The upper end of a vertical lead screw needs a steady. Its 8 × 22 × 7 mm ball bearing enters from below, flush with the block's underside, which is our datum. An 8 mm guide rod, 27 mm left of the screw's axis, rises 8 mm past that datum and must be kept from climbing out. A shaft coupling turns 14 mm above the datum.

The block hangs from an upright sheet 42 mm left of the axis, by M4 screws 9 mm either side of centre and a 4 mm dowel between, 6 mm above the datum. A lever's fork with a 30 mm gap swings round the block. In normal work it sees only small side forces, but a stalled carriage can press a rubber ring against its underside with 835 N until the motor's fuse trips. We build 25 machines a year.

The fork sets the width. At 28 mm the block clears it by 1 mm on each side and still has 3 mm of metal round the bearing. Its nose is rounded to follow the bearing.

I mill it from aluminium, 12 mm thick, so that bearing seat and rod hole come from one set-up and stay parallel. This leaves 2 mm under the coupling. The bearing presses against a ledge round an 18 mm hole, which touches only its outer ring.

The rod's seat is blind, 8.5 mm deep, so the block itself shuts the rod in. It is a sliding fit, which allows assembly from above.

A stall gives 835 × 42 = 35,100 N mm at the upright, about 52 MPa in the 28 × 12 mm section. The two M4 screws then pull about 2.9 kN each, so their threads are 10 mm deep.

CAD program (CadQuery, mm):

```python
"""Bearing block, drawn upside down: its underside, the datum, is z = 12 and its top is z = 0. The screw's axis is x = y = 0."""

import cadquery as cq

PITCH = {2: 0.4, 2.5: 0.45, 3: 0.5, 4: 0.7, 5: 0.8, 6: 1}  # ISO coarse threads
CORE = {2: 1.6, 2.5: 2.05, 3: 2.5, 4: 3.3, 5: 4.2, 6: 5}  # tap drills
LEAD_IN = 0.5
DOWEL_D = 4
DOWEL_SEAT = 6
PRESS = 0.02  # a seat in aluminium is so much under the ground part that is pressed into it
TOWER_X = 57
SHEET_T = 3
UPRIGHT_X = 12
WEB = UPRIGHT_X + SHEET_T - TOWER_X  # the web's face, from the screw's axis
WEB_SCREW_Y = 9
BEARING = (8, 22, 7)  # 608-2RS
BEARING_SEAT, BEARING_SHOULDER = 21.99, 18  # M7
HOUSING_T = 12
HOUSING_W = 28
THREAD_L = 72
ROD_D, ROD_X, ROD_L = 8, -27, 92
ROD_SEAT = ROD_L - HOUSING_T - THREAD_L + 0.5


def tapped(work, points, d, depth):
    """A blind thread and its deeper tap drill, at the points."""
    return (
        work.pushPoints(points)
        .hole(d, depth)
        .pushPoints(points)
        .hole(CORE[d], depth + 3 * PITCH[d])
    )


def seat(work, points, d, depth):
    """Bores with a lead-in, at the points."""
    return work.pushPoints(points).cskHole(d, d + 2 * LEAD_IN, 90, depth)


WEB_THREAD = 10


def web_holes(body, thickness):
    """Two M4 threads and a dowel hole in the end that lies on the upright."""
    end = body.faces("<X").workplane(origin=(WEB, 0, thickness / 2))
    end = tapped(end, [(k * WEB_SCREW_Y, 0) for k in (-1, 1)], 4, WEB_THREAD)
    return seat(end, [(0, 0)], DOWEL_D - PRESS, DOWEL_SEAT)


def bearing_seat(work):
    """Its shoulder meets the outer ring only."""
    work = seat(work, [(0, 0)], BEARING_SEAT, BEARING[2])
    return work.pushPoints([(0, 0)]).hole(BEARING_SHOULDER)


def shelf_outline(width, nose, radius):
    """From the upright's web to a rounded nose beyond the screw's axis."""
    return (
        cq.Sketch()
        .push([((WEB + nose) / 2, 0)])
        .rect(nose - WEB, width)
        .reset()
        .vertices(">X")
        .fillet(radius)
        .reset()
    )


HOUSING_OUTLINE = shelf_outline(HOUSING_W, HOUSING_W / 2, 12)

block = cq.Workplane("XY").placeSketch(HOUSING_OUTLINE).extrude(HOUSING_T)
block = bearing_seat(block.faces(">Z").workplane(origin=(0, 0, HOUSING_T)))
block = seat(block, [(ROD_X, 0)], ROD_D, ROD_SEAT)  # blind, so that it shuts the guide rod in
block = block.pushPoints([(ROD_X, 0)]).hole(ROD_D - 0.2, ROD_SEAT + 0.5)
block = web_holes(block, HOUSING_T)

result = block
```
